- Joins the piston of an air cylinder to its tool plate. Datum: the piston's rear face.
- Piston: aluminium, 13.5 mm thick, bore 14 mm, with a countersink at the rear to 18 mm, 2 mm deep. The joint must be airtight and permanent, and level with the rear face.
- Collar: bronze bush and lip seal for a 20 mm rod, about 0.045 mm of play wanted. Retracted, the collar ends at 55 mm; extended, at 30 mm.
- Plate: underside at 67 mm, with a recess of 20.2 mm, 2 mm deep. An M10 bolt reaches 13.5 mm into the rod.
- The rod must be held from turning while that bolt is tightened, with the unit retracted.
- The collar is slid on over the plate end, and its seal must survive that.
- Worst pull: 4.7 kN, as the piston stops.

I take C45, turned, ground to 19.88 mm and hard chromed to 19.92 mm, since the seal runs on it without oil from the air.

At the piston end a 14.04 mm spigot is pressed into the 14 mm bore, which seals it. The spigot's end is hollow, 11 mm across, so its rim can be spun out into the countersink. The tube wall there has 60 mm², and 4.7 kN pulls on it with 79 MPa.

The rod is 69 mm long and so reaches the floor of the plate's recess. The M10 thread is 17 mm deep for a bolt that enters 13.5.

For holding it, two flats take a 17 mm spanner, with 7.5 mm of their length showing below the plate. They run out in ramps of 30° instead of steps, so the seal's lips ride up them as the collar goes on. The ramps begin 2 mm outside the collar when retracted, so the seal never meets them in work.

CAD program (build123d, mm):

```python
"""Piston rod. Riveted end on z = 0; before riveting the spigot's rim is a straight tube, and longer."""

import math
from build123d import *

ROD_D = 20
ROD_UNDER = 0.12  # the piston rod is ground this much smaller: chrome takes 0.04, its pressed bush closes 0.035, the rest is play
SPIGOT_PRESS = 0.04
OVERHANG = 34.5  # guide rods behind the body
GAP = 12  # between body and plate
EDGE = 0.4  # broken edges
LEAD_R = 0.4
LEAD_Z = 0.7
CARBIDE_POINT = 140
M10 = (10, 1.5, 8.5)
BODY_L = 69
RING_LAND = 4.5
ROD_RECESS = 2
FLANGE_T = 5
RING_T = 2  # DIN 472
PISTON_T = 10.5
HUB_H = 1.5
PISTON_BORE, RIVET_FLARE = 14, 2
CUP_D, CUP_DEPTH, CUP_FLARE = 11, 2.5, 1  # the spigot's end is hollow, and its rim is spun outward
PISTON_L = PISTON_T + 2 * HUB_H
BUMPER_T = 4
BODY_Z = OVERHANG
FRONT_Z = BODY_Z + BODY_L
PLATE_Z = FRONT_Z + GAP
HEAD_FACE_Z = BODY_Z + RING_LAND + RING_T + FLANGE_T
PISTON_Z = HEAD_FACE_Z + BUMPER_T - HUB_H
ROD_L = PLATE_Z + ROD_RECESS - PISTON_Z
ROD_THREAD, ROD_DRILL = 17, 21
FLATS_AF, FLATS_L, RAMP_ANGLE = 17, 9.5, 30  # for a 17 mm spanner


def half_section(*points):
    """A face of (radius, z) corners, to revolve about z."""
    with BuildSketch(Plane.XZ) as profile:
        Polygon(*points, align=None)
    return profile.sketch


def drilled(d, depth, point=CARBIDE_POINT):
    """The room of a blind hole with its drill point, down from z = 0."""
    cone = d / 2 / math.tan(math.radians(point / 2))
    with BuildPart() as hole:
        revolve(half_section((0, 0), (d / 2, 0), (d / 2, -depth), (0, -depth - cone)), Axis.Z)
    return hole.part


def tapped(thread, length, depth=0):
    """The room of a countersunk thread, down from z = 0, in a tap drill's hole of that depth."""
    r = thread[0] / 2
    with BuildPart() as hole:
        revolve(half_section((0, 0), (r + EDGE, 0), (r, -EDGE), (r, -length), (0, -length)), Axis.Z)
        if depth:
            add(drilled(thread[2], depth))
    return hole.part


def rivet_stock():
    """How far the spigot's rim stands out of the piston before it is spun into the countersink."""
    r, cup = (PISTON_BORE + SPIGOT_PRESS) / 2, CUP_D / 2
    head, mouth, chamfered = RIVET_FLARE**2 * (r + RIVET_FLARE / 3), CUP_FLARE**2 * (cup + CUP_FLARE / 3), EDGE**2 * (r - EDGE / 3)
    return round((head - mouth + chamfered) / (r**2 - cup**2), 1)


riveted = True

r, spigot, head = (ROD_D - ROD_UNDER) / 2, (PISTON_BORE + SPIGOT_PRESS) / 2, PISTON_BORE / 2 + RIVET_FLARE
flat, ramp_z, cup = FLATS_AF / 2, ROD_L - FLATS_L, CUP_D / 2
if riveted:
    rim = [(spigot, RIVET_FLARE), (head, SPIGOT_PRESS / 2), (head, 0), (cup + CUP_FLARE, 0), (cup, CUP_FLARE)]
else:
    rim = [(spigot, EDGE - rivet_stock()), (spigot - EDGE, -rivet_stock()), (cup, -rivet_stock())]
floor = [(cup, CUP_DEPTH), (0, CUP_DEPTH + cup / math.tan(math.radians(CARBIDE_POINT / 2)))]
with BuildPart() as rod:
    revolve(half_section((0, ROD_L), (r - LEAD_R, ROD_L), (r, ROD_L - LEAD_Z), (r, PISTON_L), (spigot, PISTON_L), *rim, *floor), Axis.Z)
    with Locations((0, 0, ROD_L)):
        add(tapped(M10, ROD_THREAD, ROD_DRILL), mode=Mode.SUBTRACT)
    # spanner flats; their ramps spare the rod seal's lips as the collar goes on
    with BuildSketch(Plane.XZ):
        Polygon((flat, ROD_L), (flat, ramp_z), (ROD_D / 2, ramp_z - (ROD_D / 2 - flat) / math.tan(math.radians(RAMP_ANGLE))), (ROD_D / 2, ROD_L), align=None)
        mirror(about=Plane.YZ)
    extrude(amount=ROD_D, both=True, mode=Mode.SUBTRACT)

result = rod.part
```
